This housing hides the inner frame of a lamp's neck and swings with it, 62° each way, between the ears of a fork. Datum is the swing axis, x toward the arm. The ears' inner faces are 17.5 mm above and below centre, and the fork's back is at x = 22.5, with 3 mm fillets where they meet. The frame inside reaches 14.5 mm up and down and 16 mm sideways, and leaves toward the head. Washers of 10 mm diameter on the swing axis, and a 4 mm pin at x = −10 parallel to it, pass from the frame to the ears. A 3 mm cord enters from the arm side and must be able to shift as the neck swings. At the head end the housing carries a ring with a 56 mm bore, centred on the x axis, which covers x = −23 to −30.6. The frame takes the loads; this part sees only handling and wiping. 20,000 a year.

With no load to carry, the housing can be a thin shell, so I mould it in white ABS with 2 mm walls, drawn off a core through its open mouth.

The back is round, about 21 mm in radius, and clears the flat of the fork's back by 1.4 mm at any swing. The body is 34.2 mm high at the mouth and slightly less at the back, which leaves at least 0.4 mm to the flat of each ear and 0.3 mm inside to the frame. The fork's fillets are tighter: at full swing, sharp upper and lower edges on the back would pass them by only 0.2 mm, less than the housing's play on the frame, and could rub. Both edges therefore have a 1 mm radius, which runs on along the sides and leaves 0.6 mm. Holes of 10.3 mm let the washers through, so the thrust never touches plastic. The pin passes a 4.2 mm hole and makes the housing turn with the frame.

A slot in the back, 31 × 9.5 mm, gives the cord room to shift sideways. At the mouth, x = −25.6, the shell widens to a shallow cup, 55.9 mm across and 5 mm deep, that fits the ring's bore. Two flats on the cup are about 0.7 mm deep; one takes the moulding gate, so its stub stays clear of the ring.

The part in FreeCAD (millimetres):

```python
"""Knuckle. Its cup carries the ring."""

import FreeCAD as App
import Part
from FreeCAD import Vector
from math import atan2, cos, radians, sin, tan

WASHER_D = 10
PIN_HOLE = 4.2
SWING_PIN_R = 10
KNUCKLE_R, KNUCKLE_HIGH, KNUCKLE_WALL, KNUCKLE_X, CORD_SLOT = 21.3, 17.1, 2, -25.6, (31, 9.5)
BAND, BAND_SUNK = (8, 11), 0.9  # the sunk band round the knuckle: half the height of its floor and of its rim
CUP_R = 28
CUP_DEEP = 5
GATE_FLAT = 0.8  # below the ring's bore
WASHER_HOLE = WASHER_D + 0.3
EDGE_R = 1  # of the upper and lower edges, to clear the fork's fillets

X_AXIS, Z_AXIS = Vector(1, 0, 0), Vector(0, 0, 1)


def plan(r, z, sunk):
    """The knuckle's outline at height z, its two back corners rounded."""
    x, y, radius = r - 0.25 - sunk, r - 0.45 - 1.9 * sunk, r - 0.5 - sunk
    turn = atan2(x - KNUCKLE_X, r - y)  # of the rounded corner
    cx, cy = x - radius, y - radius * tan(turn / 2)
    mid_x, mid_y = cx + radius * cos(turn / 2), cy + radius * sin(turn / 2)
    end_x, end_y = cx + radius * cos(turn), cy + radius * sin(turn)
    start, end = Vector(x, cy, z), Vector(end_x, end_y, z)
    mouth, mouth_2 = Vector(KNUCKLE_X, r, z), Vector(KNUCKLE_X, -r, z)
    start_2, end_2 = Vector(end_x, -end_y, z), Vector(x, -cy, z)
    return Part.Wire([
        Part.Arc(start, Vector(mid_x, mid_y, z), end).toShape(),
        Part.LineSegment(end, mouth).toShape(),
        Part.LineSegment(mouth, mouth_2).toShape(),
        Part.LineSegment(mouth_2, start_2).toShape(),
        Part.Arc(start_2, Vector(mid_x, -mid_y, z), end_2).toShape(),
        Part.LineSegment(end_2, start).toShape(),
    ])


def knuckle_form(inset):
    r, high, slope = KNUCKLE_R - inset, KNUCKLE_HIGH - inset, tan(radians(0.6))
    rows = [(high, 0), (BAND[1], 0), (BAND[0], BAND_SUNK)]
    plans = [plan(r, z, sunk) for z, sunk in rows + [(-z, sunk) for z, sunk in rows[::-1]]]
    side_points = [(KNUCKLE_X, -high), (25, 48 * slope - high), (25, high - 48 * slope), (KNUCKLE_X, high)]
    side_wire = Part.makePolygon([Vector(x, -200, z) for x, z in side_points + side_points[:1]])
    side = Part.Face(side_wire).extrude(Vector(0, 400, 0))
    return Part.makeLoft(plans, True, True).common(side)


def tapered_block(wide, high, deep):
    """A block that stands on the XZ plane and narrows by 1 degree a side along y."""
    x, z, narrowing = wide / 2, high / 2, deep * tan(radians(1))
    x2, z2 = x - narrowing, z - narrowing
    return Part.makeWedge(-x, 0, -z, -z2, -x2, x, deep, z, z2, x2)


cup_profile = [(0, 0), (CUP_R - 0.1, 0), (CUP_R - 0.05, CUP_DEEP), (CUP_R - 2.2, CUP_DEEP), (CUP_R - 2.3, KNUCKLE_WALL), (0, KNUCKLE_WALL)]
cup_wire = Part.makePolygon([Vector(KNUCKLE_X - z, 0, r) for r, z in cup_profile + cup_profile[:1]])
cup = Part.Face(cup_wire).revolve(Vector(0, 0, 0), X_AXIS, 360)

# sinks the gate's stub clear of the ring; one behind each of the fork's ears
flat_y = CUP_R - GATE_FLAT + 2
flat = tapered_block(20, 4, CUP_DEEP).rotated(Vector(0, 0, 0), Z_AXIS, 90)
flats = [flat.translated(Vector(KNUCKLE_X, 0, z)) for z in (flat_y, -flat_y)]

# the opening through the cup's floor, widening away from the knuckle
widening = 3 * tan(radians(1))
opening = tapered_block(
    2 * (KNUCKLE_R - KNUCKLE_WALL + widening), 2 * (KNUCKLE_HIGH - KNUCKLE_WALL + widening), 3
)
opening = opening.rotated(Vector(0, 0, 0), Z_AXIS, -90).translated(Vector(KNUCKLE_X - 3, 0, 0))

slot_r = CORD_SLOT[1] / 2
slot_y = CORD_SLOT[0] / 2 - slot_r
a, b = Vector(5, -slot_y, -slot_r), Vector(5, slot_y, -slot_r)
c, d = Vector(5, slot_y, slot_r), Vector(5, -slot_y, slot_r)
slot_wire = Part.Wire([
    Part.LineSegment(a, b).toShape(),
    Part.Arc(b, Vector(5, slot_y + slot_r, 0), c).toShape(),
    Part.LineSegment(c, d).toShape(),
    Part.Arc(d, Vector(5, -slot_y - slot_r, 0), a).toShape(),
])
cord_slot = Part.Face(slot_wire).extrude(Vector(20, 0, 0))

holes = [
    Part.makeCylinder(diameter / 2, 4 * KNUCKLE_HIGH, Vector(x, 0, -2 * KNUCKLE_HIGH))
    for diameter, x in [(WASHER_HOLE, 0), (PIN_HOLE, -SWING_PIN_R)]
]

result = knuckle_form(0)
by_height = sorted(result.Faces, key=lambda face: face.CenterOfMass.z)
edges = [
    edge
    for face in (by_height[0], by_height[-1])
    for edge in face.Edges
    if edge.CenterOfMass.x > KNUCKLE_X + 0.1
]
result = result.makeFillet(EDGE_R, edges)  # all but the mouth's edges
result = result.fuse(cup)
for flat in flats:
    result = result.cut(flat)
result = result.cut(knuckle_form(KNUCKLE_WALL).fuse(opening))
result = result.cut(cord_slot)
for hole in holes:
    result = result.cut(hole)

Part.show(result)
```
